A gate driver board sits on top of a power module, held by M3 screws, most of which also carry its signals. Each screw needs a metal anchor, held in the module's plastic case.

Heights are in mm above the cooler:
- The board rests on the anchor at 35. The plastic round it ends at 34.
- The screw enters up to 7 deep and is tightened to 0.5 N m.
- On three anchors of every four, a copper lead 0.5 thick, with a 2.15 mm hole, lies against the anchor's lower face at 19.5 and is soldered on. The lead must centre itself.
- The plastic boss is 8.5 across, 7 at its tip, and needs at least 0.9 of wall everywhere.
- The anchor may neither turn nor pull out when the board is fitted or removed.
- Molten plastic must not reach the thread.

160,000 are needed a year.

Free-cutting brass turns quickly, takes a clean M3 thread and solders well; nickel plating protects it. At 160,000 a year, everything is shaped so that one chucking of bar finishes it.

The body is 5 mm across and 15.5 mm long. Its top stands 1 mm above the plastic, so the screw clamps the board on metal and doesn't pull on the case. The thread is 7 mm deep in a blind hole drilled 8.5 mm, closed at the bottom against melt.

A groove 2 mm long and 4.2 mm across, near the lower end, fills with plastic and resists pulling out. It lies below the drilled hole, where the body is solid. Above it the surface is knurled against the screw's torque. The knurl stops 2 mm below the top: the mould closes round that plain end, so that no melt runs up the knurl to the thread.

A tail 2 mm across and 2 mm long passes through the lead's hole and stands 1.5 mm beyond it, which leaves a good fillet of solder.

CAD program (FreeCAD, mm):

```python
"""Post, drawn from the lower face of its body, which lies DIP_Z above the cooler.
Knurled from its groove to 2 below its top against the screw's torque; the knurl is drawn plain"""

import FreeCAD as App
import Part
from FreeCAD import Vector

DIP_Z = 19.5  # the body's lower face; this and POST_Z, its top, count from the cooler
M3_DRILL = 2.5
POST_Z = 35
POST_D = 5
POST_THREAD = 3
POST_TAPPED = 7
POST_DRILLED = 8.5
TAIL_D, TAIL_L = 2, 2
POST_GROOVE_D, POST_GROOVE = 4.2, (1, 3)  # keys the post in its boss


def post_blank():
    low, high = POST_GROOVE
    post = Part.makeCylinder(POST_D / 2, POST_Z - DIP_Z)
    groove = Part.makeCylinder(POST_D, high - low, Vector(0, 0, low))
    groove = groove.cut(Part.makeCylinder(POST_GROOVE_D / 2, high - low, Vector(0, 0, low)))
    tail = Part.makeCylinder(TAIL_D / 2, TAIL_L, Vector(0, 0, -TAIL_L))
    return post.cut(groove).fuse(tail).removeSplitter()


top = Vector(0, 0, POST_Z - DIP_Z)
down = Vector(0, 0, -1)
post = post_blank()
post = post.cut(Part.makeCylinder(POST_THREAD / 2, POST_TAPPED, top, down))
post = post.cut(Part.makeCylinder(M3_DRILL / 2, POST_DRILLED, top, down))

result = post
Part.show(result)
```
